This housing, one a year, holds a webcam's circuit board and turns ±45° by hand on a foot below. Measured from the lens axis and the plane where the front panel's 99.5 x 25.2 mm rim seats, the panel has a 96.7 x 22.7 mm step 1.6 mm deep and four hooks 7 mm wide at 38 mm to each side, with 0.6 mm barbs that catch 10.6 mm back; the 70 x 18 mm board has its rear face 15.9 mm back and holes on 64 x 10 mm, and a lead enters from behind, 24 mm to the left as seen from there and 2.6 mm down, with a strain relief that measures 7.2 x 4.2 mm where it passes the wall, and plugs into a socket on the board's front, 18 mm to the left at the same height. The foot's socket is centred 16.7 mm back: an 11.6 mm recess with its floor 16.9 mm down, a 6.3 mm hole through that 2.2 mm floor, and a forward pocket of 8.7 mm radius spanning ±57°; a 2 mm O-ring on the floor, squeezed by 20%, must hold the aim.

I print the shell in PA12 powder with its open side up. It is 22.5 mm deep and tapers from 99.5 x 25.2 mm at the front to 68 x 15.6 mm at the back, with a 1.6 mm back wall.

The neck sets the friction by its own length. Its 11 mm shoulder stops 1.6 mm above the socket's floor, which squeezes the 2 mm ring by 20%. The 6 mm spigot is 3.8 mm long, 1.6 + 2.2 mm, so a screw and washer tighten on its end and can't crush the ring further. A lug spanning ±12° in the ±57° pocket gives the ±45° stops and keeps the lead from winding up.

Four bosses carry the board, with 1.3 mm pilots for small tapping screws. Pockets in the roof and floor take the panel's barbs, and a notch at the lower edge admits a blade to prise the panel out. The back has a hole for the lead's strain relief and 21 vent slots.

The part in CadQuery (millimetres):

```python
"""Webcam shell. The origin is on the lens axis at the back face, 22.5 mm behind the rim's seat; y runs forward and z up."""

from math import cos, radians, sin
import cadquery as cq

cam_depth = 22.5
cam_wall = 1.6
cam_skin = [(0, 68, 15.6, 4), (0.4, 72.5, 17.8, 4.5), (1.4, 77.5, 19.8, 5), (3.2, 83, 21.6, 5.2), (6, 88.5, 23, 5.2), (10, 93.5, 24, 5), (16, 97.5, 24.8, 4.5), (cam_depth, 99.5, 25.2, 4)]  # y, length, height, corner
cam_room_h = 20.8
cam_room = [(cam_wall, 69, 15, 3), (2.3, 74, 16.8, 3.2), (4, 80.5, 18.6, 3.5), (6.5, 85.5, 19.8, 3.6), (10, 90, cam_room_h, 3.4), (16, 94, cam_room_h, 3), (cam_depth + 1, 95.5, cam_room_h, 3)]
vent_count, vent_pitch, vent_w, vent_h, vent_z = 21, 2.75, 1.2, 5.6, 3.7
label_x, label_z, label_w, label_h = 19, -3.4, 21, 6.6
entry_x = -24
entry_z = -2.6
entry_w, entry_h, entry_r = 7.2, 4.2, 1.2  # the lead's small plug passes through
swivel_y = 5.8
swivel_d = 11
swivel_z = -15.3
spigot_d = 6
spigot_len = 3.8
blend_from, blend_to, blend_w = -13.3, -7, 16  # the neck flares into the body
lug_r, lug_half, lug_drop = 8.4, 12, 1.2  # a lug on the neck keeps the cable from winding up
panel_w, panel_h, panel_t, panel_r = 97, 23, 1.6, 3
hook_xs = (-38, 38)
hook_w = 7
hook_len = 10.8
barb = 0.6
board_y = 6.6
board_holes = [(x, z) for x in (-32, 32) for z in (-5, 5)]
socket_x = -18


def rounded(w, h, r, *centres):
    """Rounded rectangles."""
    return cq.Sketch().push(centres or [(0, 0)]).rect(w, h).reset().vertices().fillet(r)


def level(z):
    """The plane at z, centred on the swivel's axis."""
    return cq.Workplane("XY", origin=(0, swivel_y, z))


def across(y):
    """The plane at y, drawn in x and z; it extrudes toward -y."""
    return cq.Workplane("XZ", origin=(0, y, 0))


def lofted(sections, ruled=False):
    """A loft through rounded rectangles, each given as y, length, height, corner."""
    wires = []
    for y, w, h, r in sections:
        outline = across(y).rect(w, h).val()
        wires.append(outline.fillet2D(r, outline.Vertices()))
    return cq.Workplane(obj=cq.Solid.makeLoft(wires, ruled))


hook_spots = [(x, side) for x in hook_xs for side in (-1, 1)]
catch_y = cam_depth - panel_t - hook_len + 1.8

lug_x, lug_y = lug_r * sin(radians(lug_half)), lug_r * cos(radians(lug_half))
lug = (
    level(swivel_z - lug_drop)
    .moveTo(0, 0)
    .lineTo(lug_x, lug_y)
    .threePointArc((0, lug_r), (-lug_x, lug_y))
    .close()
    .extrude(lug_drop - swivel_z - 6)
)
blend = (
    level(blend_from)
    .circle(swivel_d / 2 - 0.1)
    .workplane(offset=blend_to - blend_from)
    .ellipse(blend_w / 2, swivel_y - 0.1)
    .loft()
)
spigot = level(swivel_z).circle(spigot_d / 2).extrude(-spigot_len).faces("<Z").chamfer(0.3)

shell = (
    lofted(cam_skin)
    .union(lug)
    .cut(level(swivel_z).circle(swivel_d / 2).extrude(-lug_drop))
    .union(level(swivel_z).circle(swivel_d / 2).extrude(-swivel_z - 6))
    .union(blend)
    .union(spigot)
    .cut(lofted(cam_room, ruled=True))
    .cut(across(cam_depth - panel_t).placeSketch(rounded(panel_w, panel_h, panel_r)).extrude(-2 * panel_t))
    .cut(level(swivel_z - spigot_len).circle(1).extrude(7))
)

vents = [((k - (vent_count - 1) / 2) * vent_pitch, vent_z) for k in range(vent_count)]
shell = (
    shell
    .cut(across(-1).placeSketch(rounded(vent_w, vent_h, 0.55, *vents)).extrude(-cam_wall - 1.2))
    .cut(across(-1).placeSketch(rounded(label_w, label_h, 0.8, (label_x, label_z))).extrude(-1.4))
    .cut(across(-1).placeSketch(rounded(entry_w, entry_h, entry_r, (entry_x, entry_z))).extrude(-cam_wall - 1.2))
)

# Bosses for the board, a post behind its socket, and pockets for the panel's barbs
shell = (
    shell
    .union(across(board_y).pushPoints([*board_holes, (socket_x + 1, entry_z)]).circle(2).extrude(board_y - cam_wall + 0.3))
    .cut(across(board_y).pushPoints(board_holes).circle(1.3 / 2).extrude(board_y - cam_wall))
    .cut(
        cq.Workplane("XY")
        .pushPoints([(x, catch_y - 1, side * cam_room_h / 2) for x, side in hook_spots])
        .box(hook_w + 0.6, 2.1, 2 * barb + 0.3)
    )
    .cut(  # a blade prises the panel out here
        cq.Workplane("XY", origin=(hook_xs[1], cam_depth, -panel_h / 2))
        .box(hook_w + 1, 2 * panel_t + 1, 2.6)
    )
)

result = shell
```
